- Job: steadies the free end of a worm when the gear is loaded hard. A ball bearing and a tail bearing carry the shaft otherwise, and this part should then stay clear.
- Datum: the ball bearing's middle. The tail bearing lies 91 mm behind it, this part about 39 mm ahead.
- Journal: 4.85 mm, ground steel, 7.3 mm long, turning at about 2,600 rpm both ways.
- Seat: blind bore of 9.0 mm in aluminium, 6.2 mm deep.
- The tail may sit 0.15 mm off line.
- Load: up to about 130 N, for seconds at a time.
- No relubrication; 30,000 a year.

Short, rare loads and no relubrication point to oil-filled sintered bronze, pressed to shape with no machining.

The bore is 5.05 mm, which leaves 0.1 mm all round the journal before the bush is pressed in. If the tail is 0.15 mm off line, the nose moves 0.15 × 39/91 = 0.064 mm the other way at the bush's middle, and 0.15 × 42/91 = 0.069 mm at its front end. With this wall in aluminium, about 0.4 of the 0.05 mm press comes off the bore. That is 0.02 mm, and leaves 0.09 mm all round, so the journal still runs free at the front end, by about 0.02 mm. A 5.0 mm bore would leave only 0.065 mm once pressed in, and the journal would rub there, by about 0.004 mm. How much the bore narrows has to be checked on samples. When the worm bends under load, the bush catches it.

It is 6 mm long and fills the seat. Between its chamfers 5.5 mm carry, and 130 / (5 × 5.5) is 4.7 MPa, for seconds only. At 2,600 rpm the journal slides at 0.66 m/s, so pressure times speed reaches 3.1 MPa m/s, above the 1.8 or so that such bronze bears in steady running. Only the shortness of the loads allows it, and wear under repeated peak loads has to be checked on samples.

The outside is 9.05 mm, a 0.05 mm press. Each edge has a 0.25 mm chamfer that ends in a 0.15 mm flat, so the punches need no feather edge. Both ends are alike, so it can't go in the wrong way round.

The part in CadQuery (millimetres):

```python
"""Nose bush, along z from its rear end, which lies 36.3 mm ahead of the ball bearing's middle."""

import cadquery as cq

PRESS = 0.05
SINTER_CHAMFER, SINTER_LAND = 0.25, 0.15
NOSE_BORE = 5.05  # before pressing in, which takes about 0.02 off it
NOSE_SEAT_D, NOSE_BUSH_L = 9, 6
NOSE_BUSH_D = NOSE_SEAT_D + PRESS

sizing = 0
bore = NOSE_BORE - sizing
outside = NOSE_BUSH_D + sizing
length = NOSE_BUSH_L

end = [(bore / 2, SINTER_CHAMFER), (bore / 2 + SINTER_LAND, SINTER_CHAMFER), (bore / 2 + SINTER_LAND + SINTER_CHAMFER, 0),
       (outside / 2 - SINTER_LAND - SINTER_CHAMFER, 0), (outside / 2 - SINTER_LAND, SINTER_CHAMFER), (outside / 2, SINTER_CHAMFER)]

result = (
    cq.Workplane("XZ")
    .polyline(end + [(r, length - z) for r, z in end[::-1]])
    .close()
    .revolve(360, (0, 0, 0), (0, 1, 0))
)
```
